- Front flange of a wafer dryer's bowl; carries door, lock and front feet. 150 a year.
- Datum: bowl axis, seen from the front, x right, y up.
- 316L bowl ring: 207.7 mm spigot with a shoulder behind.
- Hinge blocks at y = ±94: M5 screws at x = -122, 4 mm dowels at x = -132, each 10 mm above and below. They centre a 193 mm door seal in a 200 mm mouth.
- Lock behind: M4 screws at (140, 39) and (140, 57). The door's key, 2 × 16 mm at (126, 48), swings about x = -140.
- 316L parts joined on: door stop, x = -190 to -167 at y = 50; feet 34 mm wide at x = ±125, below y = -108.
- M12 hose fitting (-174, -120); M4 cable clip (128, -60).
- Cabinet walls at x = ±203.
- Loads: 1,000 N pull on the lock; at most 80 × 9.81 / 2 = 390 N on the feet.
- Wet, up to 100 °C.

One flat plate ties door, lock and feet to the bowl's mouth. It is laser-cut from 4.76 mm 316L, so it can be TIG-welded to the ring, the feet and the door stop.

- **Outline:** 343 × 280 mm, from x = -195 to 148. The left side reaches further, for the door stop and the hose fitting; the right side ends 8 mm past the lock's screws.
- **Centre hole:** 208 mm, 0.15 mm clear of the ring's spigot all round.
- **Dowel holes:** 3.98 mm, a press fit for 4 mm dowels. The laser leaves them out: they are drilled and reamed after welding, in the set-up that bores the mouth, so weld distortion can't shift the door in its 3.5 mm gap.
- **Key slot:** 9 × 19 mm, centred 2.5 mm further from the hinge than the key. The key moves outward as it starts to swing, and has 6 mm there against 1 mm on the hinge side.
- **Lock:** a pull on the door presses it against the plate's back, so its two countersunk M4 screws don't carry the 1,000 N.

The part in OpenSCAD (millimetres):

```openscad
// Faceplate.

$fn = 96;

PLATE = 4.76;
DRIVE_FIT = 0.02;
CLEAR_4 = 4.5;
RING_SPIGOT_R = 104;
FACEPLATE_X = [-195, 148];
FACEPLATE_H = 280;
DOWEL_D = 4;
HINGE_X = -140;
HINGE_Y = 94;
HINGE_SCREWS = [[18, -10], [18, 10]];
HINGE_DOWELS = [[8, -10], [8, 10]];
BULKHEAD_AT = [-174, -120];
BULKHEAD_HOLE = 12.5;
LOCK_AT = [126, 48];
LOCK_SCREWS = [[14, -9], [14, 9]];
KEY_SLOT = [9, 19, 1, 2.5, 0];  // set off from the hinge, as the key swings outward and the warm door carries it further
FACEPLATE_TIE = [128, -60];
eps = 0.01;

module rounded(width, height, r) {
    offset(r) square([width - 2 * r, height - 2 * r], center = true);
}

module drill(places, d) {
    for (p = places) translate(p) circle(d = d);
}

// Clearance holes for ISO 10642 screws, whose heads lie sunk under the face.
module countersink(places, d, clear) {
    for (p = places) translate(p) {
        translate([0, 0, -eps]) cylinder(d = clear, h = PLATE + 2 * eps);
        // 90 degree head, carried on past the face
        translate([0, 0, PLATE - 0.62 * d])
            cylinder(r1 = d / 2, r2 = 1.12 * d + eps, h = 0.62 * d + eps);
    }
}

module faceplate() {
    difference() {
        linear_extrude(PLATE) difference() {
            translate([(FACEPLATE_X[0] + FACEPLATE_X[1]) / 2, 0])
                rounded(FACEPLATE_X[1] - FACEPLATE_X[0], FACEPLATE_H, 4);
            circle(RING_SPIGOT_R, $fn = 360);
            for (s = [-1, 1]) translate([HINGE_X, s * HINGE_Y]) {
                drill(HINGE_SCREWS, 5);
                drill(HINGE_DOWELS, DOWEL_D - DRIVE_FIT);
            }
            drill([BULKHEAD_AT], BULKHEAD_HOLE);
            translate(LOCK_AT + [KEY_SLOT[3], KEY_SLOT[4]])
                rounded(KEY_SLOT[0], KEY_SLOT[1], KEY_SLOT[2]);
            drill([FACEPLATE_TIE], 4);
        }
        translate(LOCK_AT) countersink(LOCK_SCREWS, 4, CLEAR_4);
    }
}

faceplate();
```
